A robot's docking station of about 14 kg stands on four feet. This is its floor, to which the outer panels and the water units are fixed.

Datum: inner face of the front cover (x rearward), centreline (y), top of the feet (z up), in mm.

- Feet, M8 from above: x 37.5 and 195.5, y ±149.
- Front cover: M4 studs pointing rearward at y ±120, z 60, each with a 5.5 mm collar at its root. The dock panel lies on the same face from z 75 up.
- Back panel: inner face x 215, M3 screws from behind at y ±100, z 14.
- Side panels: bosses for 3.9 mm screws, seated at y ±172, x 26.5, z 34.
- Drain pump, M3: (40.5, −105) and (72.5, −68). Inlet valve, M3: (151.5, −105) and (125.5, −68).
- Two press-in M4 earth studs, 4 mm holes: x 174.5, y −40 and 60.
- A 600 W charger above needs cooling air from below, and leaked water must run out.
- Build rate: 1,500 a year.

The panels round this floor meet it at right angles, so it is a shallow tray: one sheet of 1.5 mm DC01, laser-cut and bent, then powder coated because water may leak on it. Four feet near the corners share 14 kg, about 34 N each, which such a sheet carries easily.

The front flange is 330 mm wide and 72 mm high. It reaches the cover's studs through two 5.8 mm holes and stiffens the floor between the front feet. The rear flange is 24 mm high and 240 mm wide, enough for the back panel's two screws. Two 24 mm tabs meet the side panels' bosses.

A 1.5 mm sheet holds too little thread, so the M3 points for pump, valve and back panel have pressed-in nuts. These and the earth studs are pressed in before the powder coat. Their threads are masked, and so is a 12 mm circle of the floor's upper face round each earth stud, because paint there would insulate the earth. Once the earth terminals are tightened, lacquer covers the steel still bare round them, or a leak would rust it.

Ten slots of 4 × 130 mm open about 5,200 mm² of the floor. Cooling air enters there, and a leak runs out before it can stand in the tray.

The model, in CadQuery:

```python
"""Station base. The origin lies 295.5 mm ahead of the front cover's inner face and 66 mm below the top of the feet."""

import math
import cadquery as cq

CLINCH = {3: 4.2, 4: 5.4, 5: 6.4, 6: 8.7}  # holes for self-clinching nuts
STATION_X = 294
STATION_BACK = 512
STATION_Z = 66
STATION_T = 1.5
DOCK_LOW = 150
FEET = [(x, s * 149) for x in (333, 491) for s in (-1, 1)]
STATION_TAB_Y = 172
PLINTH_BOSS = (322, 100)
PLINTH_STUDS = [(-120, 126), (120, 126)]
BACK_HOLES = [(y, STATION_Z + 14) for y in (-100, 100)]
OUTLET = (368, 104)
INLET = (421, 108)
EARTH = (470, -40)
BOND = (470, 60)


def tab(axis, face, middle, width, z, t, end, way=0):
    """A tab of a level plate (underside at z), bent up to end; its outer face stands at face on that axis."""
    way = way or math.copysign(1, face)
    if axis == "x":
        plane = cq.Workplane("XZ", origin=(0, middle, 0))
    else:
        plane = cq.Workplane("YZ", origin=(middle, 0, 0))
    root, bend, inner = face - way * 12, face - way * 2 * t, face - way * t
    return (
        plane.moveTo(root, z)
        .lineTo(bend, z)
        .tangentArcPoint((face, z + 2 * t), relative=False)
        .lineTo(face, end)
        .lineTo(inner, end)
        .lineTo(inner, z + 2 * t)
        .tangentArcPoint((bend, z + t), relative=False)
        .lineTo(root, z + t)
        .close()
        .extrude(width / 2, both=True)
    )


FACE_X = STATION_X + STATION_T
BACK_X = STATION_BACK - STATION_T
PUMP_FEET, VALVE_FEET = [(OUTLET[0] - 32, -105), (OUTLET[0], -68)], [(INLET[0] + 26, -105), (INLET[0], -68)]
UNIT_HOLES = PUMP_FEET + VALVE_FEET

y = STATION_TAB_Y - 5
floor = cq.Workplane("XY", origin=(0, 0, STATION_Z))

base = (
    floor.center((FACE_X + BACK_X) / 2, 0)
    .rect(BACK_X - FACE_X - 10, 2 * y)
    .extrude(STATION_T)
    .union(tab("x", FACE_X, 0, 2 * y - 4, STATION_Z, STATION_T, DOCK_LOW - 12, -1))
    .union(tab("x", BACK_X, 0, 240, STATION_Z, STATION_T, STATION_Z + 24))
)
for s in (-1, 1):
    base = base.union(tab("y", s * STATION_TAB_Y, PLINTH_BOSS[0], 24, STATION_Z, STATION_T, PLINTH_BOSS[1] + 10))

result = (
    base
    .cut(cq.Workplane("XZ").pushPoints([PLINTH_BOSS]).circle(4.5 / 2).extrude(STATION_TAB_Y, both=True))
    .cut(cq.Workplane("YZ", origin=(FACE_X, 0, 0)).pushPoints(PLINTH_STUDS).circle(5.8 / 2).extrude(STATION_T))
    .cut(cq.Workplane("YZ", origin=(BACK_X - STATION_T, 0, 0)).pushPoints(BACK_HOLES).circle(CLINCH[3] / 2).extrude(STATION_T))
    .cut(floor.pushPoints(FEET).circle(9 / 2).extrude(STATION_T))
    .cut(floor.pushPoints(UNIT_HOLES).circle(CLINCH[3] / 2).extrude(STATION_T))
    .cut(floor.pushPoints([EARTH, BOND]).circle(4 / 2).extrude(STATION_T))
    .cut(floor.center(380, 45).rarray(10, 1, 10, 1).slot2D(130, 4, 90).extrude(STATION_T))  # cooling air comes in, and a leak runs out
)
```
